This housing carries the roll joint of a robot's forearm. Distances run forward from the face of the elbow that it bolts to, which has a 124 mm bore and eight M5 threads on a 139 mm circle. A reducer seats at 38 mm: its flange is 95 × 8 mm with twelve M3 screws on an 84 mm circle, and its 74 mm body, sealed by an O-ring, reaches 25.5 mm back. Behind it, from −1.5 to 8.5 mm, run a 49 mm gear on the axis and a 29 mm pinion 37 mm off it, in grease. A motor plate closes the back at −4.5 mm with a 74 mm pilot and four M4 screws on a 104 mm circle; its end is 118 mm across and presses a 114 × 1.5 mm O-ring on the housing. The forearm turns from 54 mm on and loads the joint with up to 200 N m. At the joint's zero a 5 mm gauge key enters slots in the housing's nose and in the forearm. Volume: 300 a year.

Reducer, large gear and elbow must share one axis, so the spigot and the 74 mm bore are turned in one chucking. Aluminium 6061-T6 bar suits this: at 300 a year it needs no pattern, and it has no pores to leak grease.

The spigot is 123.92 mm across and 10 mm long. The flange is 156 mm across, and the nose tapers to 114 mm and ends at 52 mm, clear of the forearm. The bore opens to 76 mm over a 20° lead-in, so the reducer's O-ring isn't cut.

A 36 mm pocket, 13.5 mm deep, gives the pinion 3.5 mm of room all round. Two M10 × 1 ports face each other, one for filling and one for venting. The eight M5 heads sit in counterbores with 10 mm of metal beneath. At 200 N m the most loaded screw takes 4 × 200 / (8 × 0.139) = 720 N.

The model, in CadQuery:

```python
"""J4 gear case: z runs forward along the roll axis, and the elbow's face is at z = 150."""

import math
import cadquery as cq


def ring(pcd, count, start=0.0, at=(0, 0)):
    """Points on a bolt circle."""
    turns = [math.radians(start + 360 * k / count) for k in range(count)]
    return [(at[0] + pcd / 2 * math.cos(a), at[1] + pcd / 2 * math.sin(a)) for a in turns]


PITCH = {3: 0.5, 4: 0.7}
CLEARANCE = {5: 5.5}
EDGE = 0.3
RAMP = 1 / math.tan(math.radians(20))  # length to height of the lead-in for a radial O-ring or a seal's lip
PLAY = 0.04  # taken twice off the spigot's diameter
GREASE_PORT = (10, 1)  # M10 x 1
MARK_W = 5
O_RING = 2
MOTOR_RING = 1.5
BARREL_R = 78
BARREL_FRONT = 150
BARREL_MOUTH = 124
CASE_SCREWS = ring(139, 8, 22.5)
J4_SEAT_X, J4_NOSE_X = 188, 202
J4_RIM_X = 140
J4_BACK_X = 145.5
J4_OD = 95
J4_BODY = 74
J4_FLANGE_HOLES = ring(84, 12)
J4_MODULE = 1
J4_PINION_TEETH = 27
J4_WHEEL_TEETH = 47
J4_MOTOR_AT = (0, J4_MODULE * (J4_PINION_TEETH + J4_WHEEL_TEETH) / 2)
J4_PLATE_SCREWS = ring(104, 4, 45)
J4_LAND_D = 114
J4_PORT_X = 160
J4_MARK = ((0, 54), (0, 66))  # zero mark

CASE_SCREW_SEAT = BARREL_FRONT + 10
J4_GROOVE_D = J4_LAND_D + 3 * MOTOR_RING


def tapped(d, depth):
    """Threads, drilled three pitches deeper than they are cut."""
    core = round(d - PITCH[d] + 0.01, 1)
    end = -depth - 3 * PITCH[d]
    tip = end - core / 2 * math.tan(math.radians(20))
    return (
        cq.Workplane("XZ")
        .polyline([(0, tip), (core / 2, end), (core / 2, -depth), (d / 2, -depth), (d / 2, 1), (0, 1)])
        .close()
        .revolve(360, (0, 0), (0, 1))
        .val()
    )


# Outside and bore of the turned piece as (radius, z)
spigot_r = BARREL_MOUTH / 2 - PLAY
groove_r = J4_GROOVE_D / 2
body_r = J4_BODY / 2
recess_r = J4_OD / 2 + 1
outside = [
    (spigot_r - EDGE, J4_RIM_X),
    (spigot_r, J4_RIM_X + EDGE),
    (spigot_r, BARREL_FRONT),
    (BARREL_R - EDGE, BARREL_FRONT),
    (BARREL_R, BARREL_FRONT + EDGE),
    (BARREL_R, 170),
    (57, J4_NOSE_X),
]
inside = [
    (groove_r + EDGE, J4_RIM_X),
    (groove_r, J4_RIM_X + EDGE),
    (groove_r, J4_BACK_X),
    (body_r + EDGE, J4_BACK_X),
    (body_r, J4_BACK_X + EDGE),
    (body_r, J4_SEAT_X - RAMP * O_RING / 2),
    (body_r + O_RING / 2, J4_SEAT_X),
    (recess_r, J4_SEAT_X),
    (recess_r, J4_NOSE_X - EDGE),
    (recess_r + EDGE, J4_NOSE_X),
]
case = cq.Workplane("XZ").polyline(outside + inside[::-1]).close().revolve(360, (0, 0), (0, 1))

# counterbores and case screws
seat = cq.Workplane("XY", origin=(0, 0, CASE_SCREW_SEAT)).pushPoints(CASE_SCREWS)
case = case.cut(seat.circle(11.5 / 2).extrude(34))
case = case.cut(
    cq.Workplane("XY", origin=(0, 0, BARREL_FRONT - 0.5))
    .pushPoints(CASE_SCREWS)
    .circle(CLEARANCE[5] / 2)
    .extrude(CASE_SCREW_SEAT - BARREL_FRONT + 1.5)
)

# zero mark
(_, mark_in), (_, mark_out) = J4_MARK
case = case.cut(
    cq.Workplane("XY", origin=(0, 0, J4_NOSE_X - 6))
    .center(0, (mark_in + mark_out) / 2)
    .slot2D(mark_out - mark_in + MARK_W, MARK_W, 90)
    .extrude(6.5)
)

# reducer screws
reducer_screw = tapped(3, 9)
case = case.cut(
    cq.Workplane("XY", origin=(0, 0, J4_SEAT_X))
    .pushPoints(J4_FLANGE_HOLES)
    .eachpoint(lambda loc: reducer_screw.moved(loc), True)
)

# pinion room
case = case.cut(
    cq.Workplane("XY", origin=(0, 0, J4_BACK_X - 0.01))
    .center(*J4_MOTOR_AT)
    .circle(36 / 2)
    .extrude(13.5 + 0.01)
)

# motor flange
motor_screw = tapped(4, 10)
case = case.cut(
    cq.Workplane(cq.Plane((0, 0, J4_BACK_X), (1, 0, 0), (0, 0, -1)))
    .pushPoints(J4_PLATE_SCREWS)
    .eachpoint(lambda loc: motor_screw.moved(loc), True)
)

# Grease goes in at one port of a pair while the other stands open
for way in (1, -1):
    port = cq.Plane((way * (BARREL_R + 1), 0, J4_PORT_X), (0, 1, 0), (way, 0, 0))
    grease_way = cq.Workplane(port).circle((GREASE_PORT[0] - GREASE_PORT[1]) / 2).extrude(-(BARREL_R - body_r + 3))
    grease_thread = cq.Workplane(port).circle(GREASE_PORT[0] / 2).extrude(-(11 + 1))
    case = case.cut(grease_way).cut(grease_thread)

result = case
```
